This part holds a sander's upright motor under the plastic drive frame, and lets the fitter tighten a toothed belt by shifting the motor. All positions are from the motor's shaft; y points to the driven spindle.
- Motor face: 22 mm spigot, 2.5 mm high; four M5 threads on a 31 mm radius, the first 28 degrees from x. A 16 mm post also stands on this part at the first thread.
- The motor blows its cooling air out through four 16 mm ports on a 25 mm radius, midway between the threads. They must stay open.
- Frame: four bosses at x ±47, y ±21, for 5.5 mm tapping screws from below. Its floor lies on this part, with an opening at x ±39, y -33.3 to +34 for the shaft, the post, the air and the 9.5 mm heads of the motor's screws.
- Adjustment: at least 1 mm each way along y, then clamped.
- Load: a 1.8 kg motor, and about 100 N of belt pull on the shaft.
- 20,000 a year.

Everything here lies in one plane, so a flat stamping does the job: galvanised steel, 112 x 76 x 3 mm, pierced and blanked in one stroke with no bends. The zinc is already on the sheet.

The 22.2 mm centre hole locates the motor by its spigot, and four 5.5 mm holes take its screws. Between them, four 18 mm holes leave the 16 mm air ports fully open, with about 5 mm of metal left to the centre hole.

The frame's screws pass through four slots, 6 mm wide and 3 mm longer than that, all lying along y. Round a 5.5 mm screw that leaves 1.75 mm either way. Away from the spindle, the head of a motor screw meets the edge of the frame's opening first: it reaches 27.4 + 4.75 = 32.1 mm along y, and the edge is at 33.3 mm. The motor can therefore move 1.2 mm that way, still over the 1 mm asked for, and stays square to the belt while it does. Washers under the screw heads bridge the slots.

The part in CadQuery (millimetres):

```python
"""Motor plate."""

import math
import cadquery as cq

MOTOR_SLOT = 3
MOTOR_PLATE = (112, 76, 3)
MOTOR_MOUNTS = (94, 42)
MOTOR_BOLT_R = 31
MOTOR_BOLT_ANGLE = 28
MOTOR_SPIGOT = 22
MOTOR_VENT_R = 25


def polar(radius, angle):
    return radius * math.cos(math.radians(angle)), radius * math.sin(math.radians(angle))


def motor_mounts(y=0):
    return [(i * MOTOR_MOUNTS[0] / 2, y + j * MOTOR_MOUNTS[1] / 2) for i in (-1, 1) for j in (-1, 1)]


def motor_bolts(radius=MOTOR_BOLT_R, turn=0):
    return [polar(radius, MOTOR_BOLT_ANGLE + turn + 90 * k) for k in range(4)]


def make_motor_plate():
    return (
        cq.Workplane("XY")
        .box(*MOTOR_PLATE, centered=(True, True, False))
        .edges("|Z")
        .fillet(10)
        .faces(">Z")
        .workplane()
        .hole(MOTOR_SPIGOT + 0.2)
        .pushPoints(motor_bolts())
        .hole(5.5)
        .pushPoints(motor_bolts(MOTOR_VENT_R, 45))
        .hole(18)
        .pushPoints(motor_mounts())
        .slot2D(MOTOR_SLOT + 6, 6, 90)
        .cutThruAll()
    )


result = make_motor_plate()
```
